- Half of the round wall of a robot pedestal; two of them make the full wall.
- Below: a flat floor ring, 1,080 mm bore and 1,450 mm outside, held by sixteen M20 anchors on a 1,340 mm circle that need room for a spanner.
- Above: a round top plate, 1,150 mm across, whose underside is 730 mm over the ring. The robot's foot screws lie up to 505 mm from the centre, in M20 holes tapped through that plate.
- Six upright ribs are joined to the inside of the wall.
- Load: the robot's weight, about 1.5 t, and up to 55,000 N m of overturning moment.
- Indoors, with press lubricant and wash water.
- 300 a year.

The wall has to stand between the foot screws and the anchors. An outside diameter of 1,144 mm leaves 98 mm from the wall to the anchors' centres, and puts the inside 57 mm beyond the outermost foot screw. It also leaves a 3 mm ledge under the top plate for a fillet weld.

Stress is small: 55,000 N m on a 10 mm wall of 567 mm mean radius gives about 5 MPa. The 10 mm is there for welding and stiffness.

S235 plate rolls and welds easily. A full ring would need a blank over 3.5 m long. Halved, it is a plain rectangle of about 1,780 by 730 mm, laser cut and rolled to 180°. Both ends are flat and square, so the half stands on the floor ring and meets its partner edge to edge in two upright seams. It has no holes or flanges.

CAD program (build123d, mm):

```python
"""Drum half."""

import math
from build123d import *

PEDESTAL_H = 790
LEAD = 0.5
SOLE_T, RING_T, TOP_T, DRUM_T = 15, 20, 25, 10
DRUM_D = 1144
DRUM_H = PEDESTAL_H - SOLE_T - RING_T - TOP_T
SIDE_VIEW = Plane.XZ  # draws in x and z; its offsets run toward -y


def outline(points):
    """A closed wire through corners (u, v) or (u, v, radius)."""
    ends, edges = [], []
    for k, p in enumerate(points):
        here, r = Vector(p[0], p[1]), p[2] if len(p) > 2 else 0
        a, b = ((Vector(q[0], q[1]) - here).normalized() for q in (points[k - 1], points[(k + 1) % len(points)]))
        half = math.acos(max(-1, min(1, a.dot(b)))) / 2
        ends.append((here + a * (r / math.tan(half)), here + (a + b).normalized() * (r / math.sin(half) - r), here + b * (r / math.tan(half))) if r else (here,))
    for this, after in zip(ends, ends[1:] + ends[:1]):
        edges += [Edge.make_three_point_arc(*this)] if len(this) == 3 else []
        edges.append(Edge.make_line(this[-1], after[0]))
    return Wire(edges)


def broken(profile):
    """The corners (r, z) of a turned profile whose points are (diameter, z) or (diameter, z, chamfer)."""
    points, out = [Vector(p[0] / 2, p[1]) for p in profile], []
    for k, p in enumerate(profile):
        near = (points[k - 1], points[(k + 1) % len(points)])
        out += [points[k] + (q - points[k]).normalized() * p[2] for q in near] if len(p) > 2 and p[2] else [points[k]]
    return [(p.X, p.Y) for p in out]


def turn(profile, plane=Plane.XY, mode=Mode.ADD):
    revolve(plane * (SIDE_VIEW * Face(outline(broken(profile)))), Axis(plane.origin, plane.z_dir), mode=mode)


def sleeve(bore, d, start, end, lead=LEAD):
    """The profile of a plain ring, tube or pin."""
    inner = lead if bore else 0
    return [(bore, start, inner), (d, start, lead), (d, end, lead), (bore, end, inner)]


with BuildPart() as half:
    turn(sleeve(DRUM_D - 2 * DRUM_T, DRUM_D, 0, DRUM_H, 0))
    split(bisect_by=Plane.YZ)

result = half.part
```
